Under each foot of a shuffling toy robot, two rollers let the foot glide forwards and grip when it is pushed back. The robot has four; 800,000 a year.

Sizes in mm, from the middle of the axle:
- Steel axle, 2.0 in diameter, fixed, in supports 18.8 apart.
- Two rubber tyres, one each side of the middle, 11 outside, 6.3 bore, 5 wide. They are pushed on from the ends and must not creep.
- A spring pawl, 3.4 wide and 0.08 thick, lies level 3.4 above the axle's centre, with its tip over the axle. It may be lifted by 1.
- The roller may turn back by at most 4 at the tyre before it locks.
- Locked, it holds 20 N mm, the skid limit of a tyre that carries the whole robot.
- Floor dust; no upkeep.

Acetal suits this piece: it runs on a steel axle without upkeep and is stiff enough for small teeth. It is moulded in one piece.

The ratchet sits in the middle, 5 mm wide, so the 3.4 mm pawl has 0.8 to spare at each side. Ten teeth let the tyre slip back 34.6/10 = 3.5 mm; eight would give 4.3 and fail. The teeth are 0.9 mm high with a radial locking face. The pawl meets it at a radius of 3.44 mm, where 20 N mm is 5.8 N on the pawl's edge of 0.27 mm², about 21 MPa, which acetal bears.

The tyre seats are 6.7 mm across, so the 6.3 bore is stretched by 6% and grips. The ratchet's teeth stop the tyres, and tapered ends lead them on. The bore is 2.12 mm in the middle and opens slightly toward both ends. At 18 mm long, the roller has 0.4 mm free at each end.

CAD program (CadQuery, mm):

```python
"""Roller."""

import math
import cadquery as cq


def polar(r, degrees):
    return r * math.cos(math.radians(degrees)), r * math.sin(math.radians(degrees))


def turned(profile):
    """A profile of (radius, length) revolved about the Z axis."""
    return cq.Workplane("XZ").polyline(profile).close().revolve(360, (0, 0), (0, 1))


ROLLER_LENGTH = 18
AXLE_D = 2
RUN = 0.12
RATCHET, RATCHET_T, RATCHET_WIDTH, TYRE_SEAT, TYRE_WIDTH = (3.4, 4.3), 10, 5, 6.7, 5

ratchet = (
    cq.Workplane("XY")
    .polyline([polar(r, 360 * k / RATCHET_T - 2) for k in range(RATCHET_T) for r in (RATCHET[1], RATCHET[0])])
    .close()
    .extrude(RATCHET_WIDTH / 2, both=True)
)

end, seat = ROLLER_LENGTH / 2, RATCHET_WIDTH / 2 + TYRE_WIDTH
hub = turned([
    (0, -end),
    (2.4, -end),
    (TYRE_SEAT / 2 - 0.05, -seat),
    (TYRE_SEAT / 2 + 0.02, -RATCHET_WIDTH / 2),
    (TYRE_SEAT / 2 + 0.02, RATCHET_WIDTH / 2),
    (TYRE_SEAT / 2 - 0.05, seat),
    (2.4, end),
    (0, end),
])

r = (AXLE_D + RUN) / 2
bore = turned([
    (0, -end),
    (r + 0.12, -end),
    (r, -RATCHET_WIDTH / 2),
    (r, RATCHET_WIDTH / 2),
    (r + 0.12, end),
    (0, end),
])

result = ratchet.union(hub).cut(bore)
```
